The front hand of someone planing rests on this knob, and presses down with up to 150 N for hours. It should feel warm and fill the palm.

Take the floor of its seat in the iron body as datum. The seat is a round recess, 30.4 mm across and 2 mm deep. In its centre stands a boss 13 mm in diameter and 9.5 mm high. An M6 rod rises from the boss to 44.5 mm above the datum. A barrel nut, 11 mm in diameter and 20 mm long, comes down on the rod from above and pulls the knob onto its seat. Its lower end should sit about 37 mm above the datum, and its domed top should end close to the knob's.

The workshop's air goes from damp to dry with the seasons. Make 1,500 a year, one per plane.

Walnut is warm to hold and turns cleanly with its grain along the axis. Lacquer slows the change of moisture.

The knob is 56.5 mm tall and swells to 46 mm for the palm. Below that, a 23 mm waist gives the fingers a hold, and still leaves 8 mm of wood around the 7 mm rod bore.

The foot is 30 mm across, with 0.2 mm of play all round in the recess. It runs straight for 2.5 mm, because the recess is 2 mm deep: with only 1.5 mm, the flare would already be 30.56 mm wide at the lip, and would catch there with the foot still 0.14 mm off its seat. The rounding above it has a radius of 5 mm, as 6 mm wouldn't find room. A socket 13.4 mm wide clears the boss and is 1 mm deeper than the boss is high, so the load then goes to the foot's rim even after some shrinkage.

From the top, an 11.3 mm counterbore runs 19.3 mm deep. The nut pulls on its shoulder and ends 0.7 mm above the wood.

The outside is turned and the bores made from the top. Then the piece is turned round for its foot and socket.

CAD program (FreeCAD, mm):

```python
"""Knob. z = 0 is the plane's sole; the floor of the knob's seat lies at SEAT_Z."""

import math

import FreeCAD as App
import Part
from FreeCAD import Vector

SEAT_Z = 6.5
BOSS_TOP = 16
KNOB_BOSS_D = 13
KNOB_TOP = 63
# The foot runs straight for 2.5 mm, so that its flare starts above the lip of the 2 mm recess.
KNOB = [(15, SEAT_Z), (15, 9), (17.5, 12.5, 5), (9.5, 22.5, 7), (23, 39.5, 19), (23, 52.5, 18), (15.5, 62, 12), (5.6, KNOB_TOP)]
NUT_L = 20
NUT_BORE = 11.3
ROD_BORE = 7
SOCKET_PLAY = 0.4
KNOB_NUT_SEAT = KNOB_TOP + 0.7 - NUT_L - BOSS_TOP


def outline(corners):
    points = [Vector(c[0], 0, c[1]) for c in corners]
    edges = []
    end = points[-1]
    for i, (x, z, *radius) in enumerate(corners):
        corner = points[i]
        if radius:
            back = (points[i - 1] - corner).normalize()
            ahead = (points[(i + 1) % len(points)] - corner).normalize()
            half = back.getAngle(ahead) / 2
            setback = radius[0] / math.tan(half)
            inward = (back + ahead).normalize()
            start = corner + back * setback
            middle = corner + inward * (radius[0] / math.sin(half) - radius[0])
            stop = corner + ahead * setback
            edges.append(Part.LineSegment(end, start).toShape())
            edges.append(Part.Arc(start, middle, stop).toShape())
            end = stop
        else:
            edges.append(Part.LineSegment(end, corner).toShape())
            end = corner
    return Part.Face(Part.Wire(edges))


def turned(corners):
    """A (radius, z) outline, revolved about z."""
    return outline(corners).revolve(Vector(0, 0, 0), Vector(0, 0, 1), 360)


socket = Part.makeCylinder(KNOB_BOSS_D / 2 + SOCKET_PLAY / 2, BOSS_TOP + 1)
rod_bore = Part.makeCylinder(ROD_BORE / 2, KNOB_TOP + 1)
nut_bore = Part.makeCylinder(
    NUT_BORE / 2,
    KNOB_TOP - BOSS_TOP - KNOB_NUT_SEAT + 1,
    Vector(0, 0, BOSS_TOP + KNOB_NUT_SEAT),
)

knob = (
    turned([(0, SEAT_Z), *KNOB, (0, KNOB_TOP)])
    .cut(socket)
    .cut(rod_bore)
    .cut(nut_bore)
)

result = knob
Part.show(result)
```
